Inside the 90 mm round pocket of a sensor housing, a holder must centre a potentiometer track, carry its circuit board, and take the cable screen's connection from that board; it needs a fixed angle and a lock that works from outside (1,000 a year). Measured forward from the pocket's floor, the 86 mm board, 1.6 mm thick, has its front face at 4.5 mm and takes three M3 x 8 screws evenly spaced on a 39 mm radius, one of them at the bottom, with the 0.8 mm thick track on that face, 70.9 mm across its rim; a 4 mm pin stands 8 mm out of the floor at 39 mm radius, a quarter turn from the top, on the left as one looks into the pocket, and an M6 set screw comes through the wall at 17 mm, 34.5 degrees from the top on the same side. At the top, a connector 9.9 mm wide faces forward at 38.3 mm radius and must be plugged by hand, its four leads enter through the wall at about 16 mm, a wiper sweeps inside at 34.5 mm radius, and loose leads begin at 23 mm.

Centring and screening both favour a metal ring, so it is turned from 6061-T6 tube and left bare for contact.

It is 89.9 mm outside, a sliding fit in the pocket, and 21 mm long, resting on the floor. The 71 mm bore centres the track's rim and clears the wiper. An 86.6 mm recess, 4.5 mm deep, takes the board, with three tapped M3 holes in its ledge.

The pin passes the board and enters a 4.2 mm hole in the ledge, which sets the angle. The set screw bears in a groove 0.6 mm deep, so any burr it raises stays below the outside and the ring can still slide out. The wall behind it is over 8 mm thick.

At the top a bay, 24 mm wide and reaching 41.5 mm from the axis, gives fingers room at the connector. A notch of the same width, 6 mm deep, opens the front edge for the leads.

CAD program (build123d, mm):

```python
"""Track holder.

z = 0 is the ring's front edge, and z = 21 rests on the pocket's floor; y points to the top and x toward the pin.
SET_SCREW_AT, BOARD_AT and TRACK_HOLDER_AT run toward the floor from a plane 25.5 mm in front of the pocket's mouth; the floor is at 63.
"""

import math
from build123d import *

PITCH = {3: 0.5, 4: 0.7, 5: 0.8, 6: 1, 8: 1.25, 10: 1.5}
TAP_DRILL = {3: 2.5, 4: 3.3, 5: 4.2, 6: 5, 8: 6.8, 10: 8.5}
SINK = {3: 3.4, 4: 4.4, 5: 5.6, 6: 6.6, 8: 8.8, 10: 11}
DRILL_POINT = 140
EDGE = 0.5
BARREL_L = 25.5
SEAM = 0.3
ROOM_D = 90
ROOM_DEPTH = 37.5
SET_SCREW_AT = 46
BOARD_AT = 58.5
BOARD_SCREW = 3
BOARD_SCREWS = 3
BOARD_SCREW_R = 39
BOARD_TAP_DEPTH = 8
TRACK_HOLDER_AT, TRACK_HOLDER_PLAY, BOARD_SEAT_D, LEDGE_D = 42, 0.1, 86.6, 71  # the set screw bears on the thick part
TRACK_HOLDER_L, LEDGE_AT = BARREL_L + ROOM_DEPTH - TRACK_HOLDER_AT, BOARD_AT - TRACK_HOLDER_AT
TRACK_PIN_DEPTH = 4
TRACK_PIN_HOLE = 4.2
TRACK_PIN_PLACE = (BOARD_SCREW_R, 0)
CLAMP_GROOVE_W, CLAMP_GROOVE_DEPTH = 5.4, 0.6
BAY_W, BAY_R, BAY_CORNER, LEAD_NOTCH_DEPTH = 24, 41.5, 5, 6  # room to grip the lead plug from the housing's open side
CLAMP_GROOVE = tuple(SET_SCREW_AT - TRACK_HOLDER_AT + side * CLAMP_GROOVE_W / 2 for side in (-1, 1))
DOWN = (Align.CENTER, Align.CENTER, Align.MAX)


def tan(degrees):
    return math.tan(math.radians(degrees))


def polar(r, angle):
    return r * math.cos(math.radians(angle)), r * math.sin(math.radians(angle))


def circle_of(r, count):
    """Evenly spaced places that straddle the top."""
    return [polar(r, 90 + (k + 0.5) * 360 / count) for k in range(count)]


def broken(points):
    """The closed outline, with a chamfer at each point that has a third number."""
    outline = []
    for before, (x, y, *size), after in zip(points[-1:] + points[:-1], points, points[1:] + points[:1]):
        for other in (before, after) if size else ():
            share = size[0] / math.dist((x, y), other[:2])
            outline.append((x + (other[0] - x) * share, y + (other[1] - y) * share))
        if not size:
            outline.append((x, y))
    return outline


def half_section(points):
    with BuildSketch(Plane.XZ) as section:
        Polygon(*broken(points), align=None)
    return section.sketch


def groove(r, z, width, depth):
    """The corners of a groove in a half section, in the order of z; a negative width runs back, a negative depth outward."""
    return [(r, z), (r - depth, z), (r - depth, z + width), (r, z + width)]


def drilled(d, depth):
    """A blind hole with the drill's point, down from each current location."""
    revolved([(0, 0), (d / 2, 0), (d / 2, -depth), (0, -depth - d / 2 / tan(DRILL_POINT / 2))])


def sunk(d):
    revolved([(0, 0), (d / 2, 0), (0, -d / 2)])


def revolved(points):
    add(Solid.revolve(half_section(points).face(), 360, Axis.Z), mode=Mode.SUBTRACT)


def drill_depth(thread, depth):
    return depth + 2 * PITCH[thread]


def tapped(thread, depth, blind=True):
    sunk(SINK[thread])
    Cylinder(thread / 2, depth, align=DOWN, mode=Mode.SUBTRACT)
    if blind:
        drilled(TAP_DRILL[thread], drill_depth(thread, depth))


def track_holder_section():
    r = (ROOM_D - TRACK_HOLDER_PLAY) / 2
    return [(LEDGE_D / 2, 0, EDGE), (r, 0, SEAM), *groove(r, CLAMP_GROOVE[0], CLAMP_GROOVE_W, CLAMP_GROOVE_DEPTH),
            (r, TRACK_HOLDER_L, EDGE), (BOARD_SEAT_D / 2, TRACK_HOLDER_L, SEAM), (BOARD_SEAT_D / 2, LEDGE_AT), (LEDGE_D / 2, LEDGE_AT, SEAM)]


with BuildPart() as holder:
    revolve(half_section(track_holder_section()), Axis.Z)
    with BuildSketch():
        RectangleRounded(BAY_W, BAY_R, BAY_CORNER, align=(Align.CENTER, Align.MIN))
    extrude(amount=LEDGE_AT, mode=Mode.SUBTRACT)
    Box(BAY_W, ROOM_D, LEAD_NOTCH_DEPTH, align=(Align.CENTER, Align.MIN, Align.MIN), mode=Mode.SUBTRACT)
    with Locations((*TRACK_PIN_PLACE, LEDGE_AT)):
        drilled(TRACK_PIN_HOLE, TRACK_PIN_DEPTH)
    with Locations(*[(x, y, LEDGE_AT) for x, y in circle_of(BOARD_SCREW_R, BOARD_SCREWS)]):
        tapped(BOARD_SCREW, BOARD_TAP_DEPTH)

result = holder.part
```
